Close the top and both open ends of a sheet-metal channel that houses a printer's electronics. The channel is 236 mm long, 36 mm wide between its walls and 39.1 mm high outside, with a 1.5 mm floor. Four M3 pillars, 202 x 25 mm apart and centred 10 mm to the right of the channel's middle, end 1.5 mm below its rim. Four motor drivers stand in a row from 74 mm left of the middle to 5 mm left, 23 mm apart and 1.6 mm above the middle in plan view, and their heat sinks end 11.8 mm below the rim; a 25 mm fan, 7 mm thick, with holes at 20 mm must hang over the second from the left and cool them all. A 5 mm cable with its plug fitted leaves upward, 50.5 mm right of the middle and 10.5 mm below it in plan view, through a strain relief bush for an 11 mm hole. 100 a year.

One strip of 1.5 mm 5052 with a flap bent down at each end closes all three openings. It is 35.6 mm wide, which leaves 0.2 mm to each wall. It rests on the pillars, so its top lies flush with the rim. Four 3.4 mm holes take the screws.

The fan hangs under the lid on four M2 screws, below a group of five slots. Air comes down on the second driver and spreads along the row. Eight slots, 20 x 2 mm, centred 20 mm right of the middle let it out past the third and fourth drivers. The flaps end 1.7 mm above the channel's floor, so some air also leaves past the first driver at the left end.

The cable already has its plug, so its 11 mm hole has a 5.5 mm notch to the lid's edge. The cable slips in sideways, and the bush then closes on it. The screw holes are drilled after bending, since two lie near a bend.

The model, in FreeCAD:

```python
"""Controller lid. Lies on its back here: x to the right, the flaps upward, so that y points down in the brief's plan view."""

import FreeCAD as App
import Part
from FreeCAD import Vector

M2_CLEAR = 2.2
M3_CLEAR = 3.4
FAN_PITCH = 20
CASE_LENGTH = 236
CASE_WIDTH = 39
CASE_T = 1.5
LID_PLAY = 0.2
FLAP_GAP = 3.2
BOARD_T = 1.6
BOARD_X = 10
BOARD_Z = 6
BOARD_CORNERS = [(x, y) for x in (-101, 101) for y in (-12.5, 12.5)]
SOCKETS = {"conveyor": -84, "A": -61, "B": -38, "feeder": -15, "fan": 10, "Y home": 22, "head": 40.5, "bed": 60.5, "supply": 91}
DRIVER_Y = 1.6
PILLAR_LENGTH = 30  # the fan clears the drivers' heat sinks by 3.3
CASE_HEIGHT = BOARD_Z + BOARD_T + PILLAR_LENGTH + CASE_T
CASE_FAN, FAN_SLOTS, VENT = (BOARD_X + SOCKETS["A"], DRIVER_Y), (8, 14, 17, 14, 8), (2, 20, 4.5, 8)  # vents: width, length, pitch, count
VENT_X = 20
BUSH_HOLE = 11
BUSH_NOTCH = 5.5
BUSH_AT = (BOARD_X + SOCKETS["head"], -10.5)


def rounded_block(width, height, length, z, radius):
    """A block along x, standing on z, with its two long lower edges rounded."""
    block = Part.makeBox(length, width, height, Vector(-length / 2, -width / 2, z))
    edges = [e for e in block.Edges if abs(e.CenterOfMass.x) < 0.01 and abs(e.CenterOfMass.z - z) < 0.01]
    return block.makeFillet(radius, edges)


def channel(width, height, length, thickness, radius):
    """A U of sheet, open upward, across y and along x."""
    outer = rounded_block(width, height, length, 0, radius + thickness)
    inner = rounded_block(width - 2 * thickness, height, length, thickness, radius)
    return outer.cut(inner)


def hole(diameter, x, y):
    """A round cutter through the sheet."""
    return Part.makeCylinder(diameter / 2, CASE_T, Vector(x, y, 0))


def slot(length, width, x, y):
    """A cutter through the sheet for a round-ended slot along y, centred on x, y."""
    r = width / 2
    h = length / 2 - r
    a, b = Vector(x + r, y - h, 0), Vector(x + r, y + h, 0)
    c, d = Vector(x - r, y + h, 0), Vector(x - r, y - h, 0)
    outline = [
        Part.LineSegment(a, b),
        Part.Arc(b, Vector(x, y + h + r, 0), c),
        Part.LineSegment(c, d),
        Part.Arc(d, Vector(x, y - h - r, 0), a),
    ]
    return Part.Face(Part.Wire([g.toShape() for g in outline])).extrude(Vector(0, 0, CASE_T))


FAN_HOLES = [(x * FAN_PITCH / 2, y * FAN_PITCH / 2) for x in (-1, 1) for y in (-1, 1)]

width, length, pitch, count = VENT
part = channel(CASE_LENGTH, CASE_HEIGHT - FLAP_GAP, CASE_WIDTH - 2 * CASE_T - 2 * LID_PLAY, CASE_T, CASE_T)
part = part.rotated(Vector(0, 0, 0), Vector(0, 0, 1), 90)

cutters = [hole(M3_CLEAR, BOARD_X + x, y) for x, y in BOARD_CORNERS]
cutters += [hole(M2_CLEAR, CASE_FAN[0] + x, -CASE_FAN[1] + y) for x, y in FAN_HOLES]
for k, slot_length in enumerate(FAN_SLOTS):
    cutters.append(slot(slot_length, width + 1, CASE_FAN[0] + (k - 2) * pitch, -CASE_FAN[1]))
for k in range(count):
    cutters.append(slot(length, width, VENT_X + (k - (count - 1) / 2) * pitch, 0))
cutters.append(hole(BUSH_HOLE, BUSH_AT[0], -BUSH_AT[1]))
cutters.append(Part.makeBox(BUSH_NOTCH, CASE_WIDTH, CASE_T, Vector(BUSH_AT[0] - BUSH_NOTCH / 2, -BUSH_AT[1], 0)))

result = part.cut(cutters).removeSplitter()
Part.show(result)
```
